- Clear window for the navigation light under a drone's motor pod, to be seen from below and from the sides. Each machine has four, which makes 1,600 a year.
- Datum: the pod's flat underside, z up, at the centre of the light's hole.
- Hole: 14.3 mm at the underside, narrowing to 14.0 mm through a 2.5 mm wall. The lamp sits above it and nothing may reach past the wall.
- Cooling fins, 4.5 mm deep, run beside the dome. The nearest faces are 12 mm ahead of the hole's centre and 12.6 mm to each side.
- Must keep out rain and spray; it isn't opened again.
- Knocks from stubble, sun, -10 to 40 °C.

It must be clear and take knocks, so I mould it in polycarbonate, in a UV-stabilised grade, as the plain one yellows and turns brittle in the sun. It hangs 12 mm below the pod, 7.5 mm lower than the fins, so the light shows sideways beneath them. At 20 mm across it clears the nearest fin by 2 mm.

A spigot 13.8 mm across and 2 mm long centres it in the hole and ends short of the wall's inner face. Round it a flat shoulder 3.1 mm wide takes the glue, which fixes and seals the dome in one step.

Inside, the hollow runs straight up through the spigot and narrows slightly toward the tip, so a plain core pulls out with no undercut. The price is thick plastic: 3 mm at the tip and about 4.5 mm at the sides, which needs a slow cycle to avoid sink marks. The gate is at the shoulder's edge, away from the tip. Some spray chemicals attack polycarbonate, so the customer's mixtures have to be tried on it.

The model, in CadQuery:

```python
"""Light dome."""

import cadquery as cq

DOME_D = 20
DOME_H = 12
DOME_WALL = 1.5
DOME_HOLE = 14


def make_light_dome():
    """z = 0 lies against the pod's underside."""
    r, spigot = DOME_D / 2, DOME_HOLE / 2 - 0.1
    outer = (r - 0.5, -DOME_H)
    inner = (spigot - DOME_WALL - 0.3, 2 * DOME_WALL - DOME_H)
    section = (
        cq.Sketch()
        .polygon([
            (0, -DOME_H),
            outer,
            (r, 0),
            (spigot, 0),
            (spigot - 0.05, 2),
            (spigot - DOME_WALL, 2),
            inner,
            (0, 2 * DOME_WALL - DOME_H),
            (0, -DOME_H),
        ])
        .vertices(cq.selectors.NearestToPointSelector((*outer, 0)))
        .fillet(7)
        .reset()
        .vertices(cq.selectors.NearestToPointSelector((*inner, 0)))
        .fillet(3.5)
        .reset()
    )
    return cq.Workplane("XZ").placeSketch(section).revolve(360, (0, 0, 0), (0, 1, 0))


result = make_light_dome()
```
